Where a robot's cables enter its swinging lower arm, this bush lines the opening on the joint's axis, so that they touch neither the cut edge of the fixed plate nor the turning casting. Measured inward from the plate's outer face, the plate is 6 mm thick with an 80 mm hole, a V-ring seal for an 80 mm shaft and 9 mm wide sits behind it, and the arm's 86 mm bore runs from 15 to 48 mm and turns round the bush through 225° at up to 175°/s. The cables pass as a coil 66 mm across that winds and unwinds; there is no other load, and 1,500 bushes a year are needed.

Cables rub here at every swing, so the surface should be smooth and slippery and need no grease. Acetal does that, and it turns cleanly from tube.

The 72 mm bore leaves 3 mm round the coil. Outside, one diameter of 80.09 mm does two jobs: it presses into the plate's hole, and it carries the V-ring, whose lip can then seal against the arm.

The bush reaches 44 mm inward from the plate's outer face. That is 29 mm inside the arm's bore, with 4 mm left before the bore ends and about 3 mm of air all round, so the arm turns without touching it. An 88 mm flange, 4 mm thick, stops it against the plate's outer face.

Both mouths are bevelled, by 4 mm at the flange and 3 mm inside, so the bundle never bends over a sharp edge.

The model, in CadQuery:

```python
"""Eye bush."""

import cadquery as cq

LEAD_IN = 0.5
V_RING = (80, 92, 9)
BUSH_PRESS = 0.09

START, END = -4, 44
FLANGE = 88 / 2
SEAT = (V_RING[0] + BUSH_PRESS) / 2
BORE = 72 / 2
MOUTHS = (4, 3)  # funnels at the bore's ends

# the guard plate lies between its flange and the V-ring
profile = [
    (FLANGE - LEAD_IN, START),
    (FLANGE, START + LEAD_IN),
    (FLANGE, -LEAD_IN),
    (FLANGE - LEAD_IN, 0),
    (SEAT, 0),
    (SEAT, END - LEAD_IN),
    (SEAT - LEAD_IN, END),
    (BORE + MOUTHS[1], END),
    (BORE, END - MOUTHS[1]),
    (BORE, START + MOUTHS[0]),
    (BORE + MOUTHS[0], START),
]

result = cq.Workplane("XZ").polyline(profile).close().revolve(360, (0, 0, 0), (0, 1, 0))
```
